Castors, drive wheels and battery of a 250 kg robot hang from this plate; six posts on it carry the rest. From its centre, x across, y rearward, in mm: posts, M10, (±145, 250), (±145, 50), (±215, −190); castors (±296, ±308), M8 on 80 × 60; tyres 50 × 180 at (±262, 55), axle 55 below, rising 10; wheel-arm pivots, M10, (±173, 225 ± 19); spring guides, M8, (±215, −35); rod locks (±215, −70), rod 10, M5 on 38 square; crash-bar posts, M10, (±205, −328.5 ± 13); battery, M6, (±202, −200 ± 80), (±50, 8.5); rim, M6, x 0 and ±195, y ±288; skirt lugs, M6, (±321, −175), (±336, −196), (±13, 366); cable holes, 36 at (±100, 24) and (255, −215), 14 at (±270, ±165). The skirt leaves 742 × 788 inside, but only 660 across between y ±138. One castor may bear 1,300 N, and any give shows at a tool 1.47 m out. Forty a year.

Stiffness decides the thickness. A corner castor stands about 162 mm from the nearest post. Taking a strip 150 wide, 1,300 N bends 15 mm steel by 0.2 mm at 37 MPa. An 8 mm plate would bend 1.4 mm, which is several millimetres at the tool. The thick plate also puts nearly 60 kg low down, where it helps against tipping.

S235 cut by laser gives the outline and openings in one pass. Holes are then drilled and tapped, and 15 mm is deep enough to thread M8 and M6 directly, without nuts. The plate is powder-coated.

The outline follows the skirt 10 mm inside it. Each tyre gets a 62 × 170 opening: 6 mm free on each side, and longer than the 156 mm chord that the tyre cuts when it has risen 10. The M10 screws of the deck posts are countersunk from below and those of the crash-bar posts from above, so their heads stay flush.

The part in CadQuery (millimetres):

```python
"""Floor plate. Carries castors, wheel arms and their locks, battery, crash bar and skirts."""

import math
import cadquery as cq

HALF_W, HALF_L, BOW_ANGLE, CORNER_R = 375, 398, 5, 50  # plan; front and rear are bowed
BAY_X, BAY_Y, STEP_Y, STEP_R = 334, 138, 196, 20  # the bay in each side
SKIRT_T = 4
LUG_HOLE = 28
LUG_PITCH = 26
FLOOR_T = 15
FLOOR_INSET = 14
POSTS = [(k * x, y) for x, y in ((145, 250), (145, 50), (215, -190)) for k in (1, -1)]
RIM_SCREWS = [(x, y) for x in (-195, 0, 195) for y in (-288, 288)]
MOTOR_WAY, LIGHT_WAY, BATTERY_WAY = (100, 24), (270, 165), (255, -215)  # cable holes; the first two on both sides
WIDE_WAY = 36
NARROW_WAY = 14
WHEEL_D = 180
WHEEL_W = 50
WHEEL_X = 262
WHEEL_Y = 55
ARM_X = 200
ARM_T = 30
PIVOT_Y = 225
SPRING_Y = -35
BUSH = (16, 20, 2)
PIVOT_BLOCK = (50, 60, 110)
LOCK_Y = -70
LOCK_PITCH = 38
ROD_HOLE = 12
CASTOR_AT = (296, 308)
CASTOR_HOLES = (80, 60)
BATTERY = (370, 335, 108)
BATTERY_Y = -182.5
CRADLE_Y = -200
CRADLE_HOLES = (202, 80)
STRAP_HOLES = (50, 20)
FOAM_GAP = 3.5
CRASH_BAR = (440, 15, 100)
BAR_POST, BAR_POST_PITCH = (30, 50, 105), 26  # it lies against two posts under the floor plate
BAR_Y, BAR_POST_X = BATTERY_Y - BATTERY[1] / 2 - FOAM_GAP, (CRASH_BAR[0] - BAR_POST[0]) / 2
CLEAR = {2.5: 2.9, 3: 3.4, 4: 4.5, 5: 5.5, 6: 6.6, 8: 9, 10: 11}
HEAD_D = 2 * 1.12 * 10  # countersink for M10 ISO 10642 heads
SIDES = (1, -1)


def both(values):
    return [way * a for a in values for way in (1, -1)]


def grid(xs, ys):
    return [(x, y) for x in xs for y in ys]


def around(centres, points):
    """The points, repeated about each of the centres."""
    return [(cx + x, cy + y) for cx, cy in centres for x, y in points]


STEP_ANGLE = math.degrees(math.atan2(HALF_W - BAY_X, STEP_Y - BAY_Y))
LUGS = [
    cq.Location((k * (BAY_X + HALF_W) / 2, -(BAY_Y + STEP_Y) / 2, 0), (0, 0, 1), 90 - k * (90 - STEP_ANGLE))
    for k in SIDES
] + [cq.Location((0, HALF_L - 0.1, 0), (0, 0, 1), 90)]
LUG_SCREWS = [
    (lug * cq.Location((-SKIRT_T - LUG_HOLE, y, 0))).toTuple()[0] for lug in LUGS for y in both([LUG_PITCH / 2])
]
CASTORS = grid(both(CASTOR_AT[:1]), both(CASTOR_AT[1:]))
CASTOR_SCREWS = grid(both([CASTOR_HOLES[0] / 2]), both([CASTOR_HOLES[1] / 2]))
CRADLE_SCREWS, STRAP_SCREWS = grid(both(CRADLE_HOLES[:1]), both(CRADLE_HOLES[1:])), grid(both(STRAP_HOLES[:1]), STRAP_HOLES[1:])
STRAP_AT = (0, BATTERY_Y + BATTERY[1] / 2 + FOAM_GAP)
BAR_POSTS, BAR_POST_SCREWS = grid(both([BAR_POST_X]), [BAR_Y + BAR_POST[1] / 2]), grid([0], both([BAR_POST_PITCH / 2]))
BLOCK_X = ARM_X - BUSH[2] - PIVOT_BLOCK[0] / 2
BLOCK_SCREWS = grid([0], both([PIVOT_BLOCK[1] / 2 - 11]))
GUIDE_X = ARM_X + ARM_T / 2
LOCKS, LOCK_SCREWS = grid(both([GUIDE_X]), [LOCK_Y]), grid(both([LOCK_PITCH / 2]), both([LOCK_PITCH / 2]))
WAYS = {
    WIDE_WAY: grid(both([MOTOR_WAY[0]]), [MOTOR_WAY[1]]) + [BATTERY_WAY],
    NARROW_WAY: grid(both([LIGHT_WAY[0]]), both([LIGHT_WAY[1]])),
}  # by diameter; the deck plate on the posts has the same holes

# The base's outline, drawn in by the inset all round
x, r, bay_x = HALF_W - FLOOR_INSET, CORNER_R - FLOOR_INSET, BAY_X - FLOOR_INSET
slant = math.radians(STEP_ANGLE)
bow, apex = (x - r) / math.sin(math.radians(BOW_ANGLE)) + r, HALF_L - FLOOR_INSET
corner_y = apex - bow + math.sqrt(bow**2 - x**2)
bay_y = BAY_Y + FLOOR_INSET * math.tan(slant / 2)
step_y = bay_y + (x - bay_x) / math.tan(slant)

plate = (
    cq.Workplane("XY", origin=(0, 0, FLOOR_T))
    .moveTo(x, -corner_y)
    .lineTo(x, -step_y)
    .lineTo(bay_x, -bay_y)
    .lineTo(bay_x, bay_y)
    .lineTo(x, step_y)
    .lineTo(x, corner_y)
    .threePointArc((0, apex), (-x, corner_y))
    .lineTo(-x, step_y)
    .lineTo(-bay_x, bay_y)
    .lineTo(-bay_x, -bay_y)
    .lineTo(-x, -step_y)
    .lineTo(-x, -corner_y)
    .threePointArc((0, -apex), (x, -corner_y))
    .close()
    .extrude(-FLOOR_T)
)
for y, radius in ((corner_y, r), (step_y, STEP_R - FLOOR_INSET), (bay_y, STEP_R + FLOOR_INSET)):
    plate = plate.edges("|Z").filter(lambda e: abs(abs(e.Center().y) - y) < 0.01).fillet(radius)

wheel_openings = (
    cq.Workplane("XY")
    .pushPoints(grid(both([WHEEL_X]), [WHEEL_Y]))
    .rect(WHEEL_W + 12, WHEEL_D - 10)
    .extrude(FLOOR_T)
    .edges("|Z")
    .fillet(6)
)
plate = plate.cut(wheel_openings)

for d, places in (
    *WAYS.items(),
    (CLEAR[10], around(grid(both([BLOCK_X]), [PIVOT_Y]), BLOCK_SCREWS)),
    (CLEAR[8], grid(both([GUIDE_X]), [SPRING_Y])),
    (ROD_HOLE, LOCKS),
    (CLEAR[5], around(LOCKS, LOCK_SCREWS)),
    (8, around(CASTORS, CASTOR_SCREWS)),
    (6, RIM_SCREWS + around([(0, CRADLE_Y)], CRADLE_SCREWS)),
    (6, around([STRAP_AT], STRAP_SCREWS)),
    (6, LUG_SCREWS),
):
    plate = plate.pushPoints(places).hole(d)

# Countersinks from above for the crash bar's posts, and from below for the deck's
plate = plate.pushPoints(around(BAR_POSTS, BAR_POST_SCREWS)).cskHole(CLEAR[10], HEAD_D, 90)
plate = (
    plate.faces("<Z")
    .workplane(origin=(0, 0, 0))
    .pushPoints([(px, -py) for px, py in POSTS])  # y is reversed when seen from below
    .cskHole(CLEAR[10], HEAD_D, 90)
)

result = plate
```
